At each end of our tracked machine a bracket carries two folding support legs, left and right. It has two upright plates, 82 mm apart inside; this is the one toward the machine.

Sizes are from the machine's centre line and the floor, the same on both sides:
- leg pivot tube, 53 mm outside: 225 across, 315 up
- leg cylinder's base pin, 30 mm: 165 across, 476 up, with a ring of 56 mm outside and 9.5 mm thick backing the hole on the inside
- hinge tube of the leg's cover, 25.4 mm: 43 across, 497 up
- a box neck, 178 wide and 102 high with 9.5 mm walls, meets the plate centred at 340 up; four 13 mm hoses come through it.
- a floor and a roof of 6.4 mm plate are welded between the two plates and close the bracket to a box: the floor's underside is 288 up, the roof's 383 up in the middle.

Each leg cylinder pushes 66 kN, shared by both plates. The legs' walls swing past 16 mm from the plate's inner face. Outdoors, knocks and dirt; 300 a year.

Every interface lies in one plane, so this is a flat S355 plate, laser-cut and painted. Only the two holes for the cylinder pins are not finished by the laser: they are cut at 27 mm, and drilled to the model's 30.16 mm in line with the rings and the other plate once the bracket is welded, before paint. At 9.5 mm it leaves 6.6 mm to the swinging leg walls.

The cylinder's base pin sets the strength. Half of 66 kN is 33 kN; on a 30 mm pin the plate alone would bear 33,000 / (30 × 9.5) = 115 MPa, and the backing ring lowers that. I keep 21 mm of steel round that hole.

The outline simply wraps the six holes: 38 mm radius round the leg pivots, 36 round the cylinder pins, 24 round the cover hinges, joined by straight tangents. Nothing sticks out for rubble to catch.

The holes for tubes are 0.3 mm over size, so the tubes slip in for welding and still locate. The hose opening is a slot of 120 × 60 mm. It lies well inside the neck's walls, so the neck's weld has whole plate behind it, and its round ends leave no corner to crack.

The model, in CadQuery:

```python
"""Bracket inner plate."""

import math
import cadquery as cq

T10 = 9.53


def both(half):
    """A symmetric outline from its +x half, which runs upward."""
    return [*half, *[(-p[0], *p[1:]) for p in reversed(half)]]


WELD_PLAY = 0.3
BOOM_PIN, LEG_PIN, SLIDER_PIN, JAW_PIN, COVER_PIN = 40, 30, 25, 20, 16
LUG = {BOOM_PIN: 40.08, LEG_PIN: 30.16, SLIDER_PIN: 25.4, JAW_PIN: 20.24, COVER_PIN: 16.27}  # stock inch drills; welded forks are drilled in line
LEG_BOSS = (53, 105.3)
COVER_TUBE = (25.4, 16.5)
FRAME_Z = 275
FRAME_TOP = 405
FRAME_MID = (FRAME_Z + FRAME_TOP) / 2
HOSE_WAY = (120, 60)
LEG_PIVOT = (225, 315)
LEG_RAM_BASE = (165, 476)
COVER_HINGE = (43, 497)
BRACKET = both([(*LEG_PIVOT, 38), (*LEG_RAM_BASE, 36), (*COVER_HINGE, 24)])


def outline(lobes):
    """Lines and arcs counter-clockwise round lobes (x, y, radius)."""

    def rim(lobe, angle):
        x, y, radius = lobe
        return (x + radius * math.cos(angle), y + radius * math.sin(angle))

    # direction from each lobe's centre to the line that leads to the next lobe
    outs = []
    for (x0, y0, r0), (x1, y1, r1) in zip(lobes, lobes[1:] + lobes[:1]):
        dx, dy = x1 - x0, y1 - y0
        outs.append(math.atan2(dy, dx) - math.asin((r1 - r0) / math.hypot(dx, dy)) - math.pi / 2)

    wire = cq.Workplane("XY").moveTo(*rim(lobes[0], outs[-1]))
    for k, lobe in enumerate(lobes):
        before, after = outs[k - 1], outs[k]
        middle = before + (after - before) % (2 * math.pi) / 2
        if k > 0:
            wire = wire.lineTo(*rim(lobe, before))
        wire = wire.threePointArc(rim(lobe, middle), rim(lobe, after))
    return wire.close()


def mirrored(p):
    return [p, (-p[0], p[1])]


result = (
    outline(BRACKET)
    .extrude(T10)
    .faces(">Z")
    .workplane(origin=(0, 0, 0))
    .pushPoints(mirrored(LEG_PIVOT))
    .hole(LEG_BOSS[0] + WELD_PLAY)
    .pushPoints(mirrored(LEG_RAM_BASE))
    .hole(LUG[LEG_PIN])
    .pushPoints(mirrored(COVER_HINGE))
    .hole(COVER_TUBE[0] + WELD_PLAY)
    .pushPoints([(0, FRAME_MID)])
    .slot2D(*HOSE_WAY)
    .cutThruAll()
)
```
